Pressing this piece with a finger trips a breaker for a test. Heights are from the breaker's mounting face. The finger end works in a 6.1 mm hole through a cover from z = 83.8 to 86. The lever to be pushed lies elsewhere, 1.7 mm to one side and 2 mm up, with its top at z = 43.4; it must go down at least 0.7 mm. On that second axis a guide hole runs from z = 72 to 53.5, tapering from 4.1 to 3.7 mm, and a return spring of 5.1 mm bore stands on the deck at z = 72, giving 1.5 N at 10.3 mm long. Travel must end at 3 mm, and the piece must neither turn nor fall out. 100,000 a year.

Two parallel axes, 2.6 mm apart, settle the form: a cap on one, a stem on the other and a collar that joins them. Because the cap and the stem run in separate holes, the button can't turn.

It is injection moulded in glass-filled PA6, V0 grade, parted at the collar so that both ends draw freely. The cap is 5.6 mm across and stands 3 mm proud of the cover, with its top at z = 89. The collar, 9.5 mm square and 1.5 mm thick, stops behind the cover and takes the spring on its underside at z = 82.3.

The upper stem is 4.8 mm thick and centres the spring. It ends at z = 75, so it lands on the deck after exactly 3 mm. Below that the stem is 3.7 mm and tapers with the guide. Its rounded tip waits 1 mm above the lever, so play can't trip the breaker, and about 2 mm of push remains before the deck stops it.

The cap stands proud by the full travel because a finger barely follows it into a 6.1 mm hole. Level with the cover, the cap has gone 3 mm and the lever 2 mm, which is 1.3 mm more than it needs. A cap only 1.8 mm proud would move the lever 0.8 mm. That is 0.1 mm more than it needs, which moulding tolerances can use up.

The model, in CadQuery:

```python
"""Button."""

from math import radians, tan
import cadquery as cq

DRAFT = 1
DECK = 72
FACE = 86
WALL = 2.2
BUTTON, BUTTON_D = (-23.5, -36), 5.6
TRIP_BAR = (-42, 40)
TRIP_BAR_R = 3.5
STEM = (-25.2, -34)
BUTTON_TRAVEL = 3


def cored(place, diameter, start, end, draft=DRAFT):
    """Round boss that narrows from the level start to the level end."""
    return (
        cq.Workplane("XY", origin=(*place, start))
        .circle(diameter / 2)
        .extrude(end - start, taper=draft)
    )


collar, (x, y) = FACE - WALL, (STEM[0] - BUTTON[0], STEM[1] - BUTTON[1])

# cap, proud by the full travel, since a finger stops level with the cover
button = cored((0, 0), BUTTON_D, collar, FACE + BUTTON_TRAVEL).edges(">Z").fillet(1)

# collar and stem
collar_outline = (
    cq.Sketch()
    .rect(9.5, 9.5)
    .vertices()
    .fillet(3 + 1.5 * tan(radians(DRAFT)))
)
collar_plate = (
    cq.Workplane("XY", origin=(x / 2, y / 2, collar))
    .placeSketch(collar_outline)
    .extrude(-1.5, taper=DRAFT)
)
result = (
    button
    .union(collar_plate)
    .union(cored((x, y), 4.8, collar - 1.5, DECK + BUTTON_TRAVEL, draft=0.6))
    .union(cored((x, y), 3.7, DECK + BUTTON_TRAVEL, TRIP_BAR[1] + TRIP_BAR_R + 0.9, draft=0.6))
    .edges("<Z")
    .fillet(1.3)
)
```
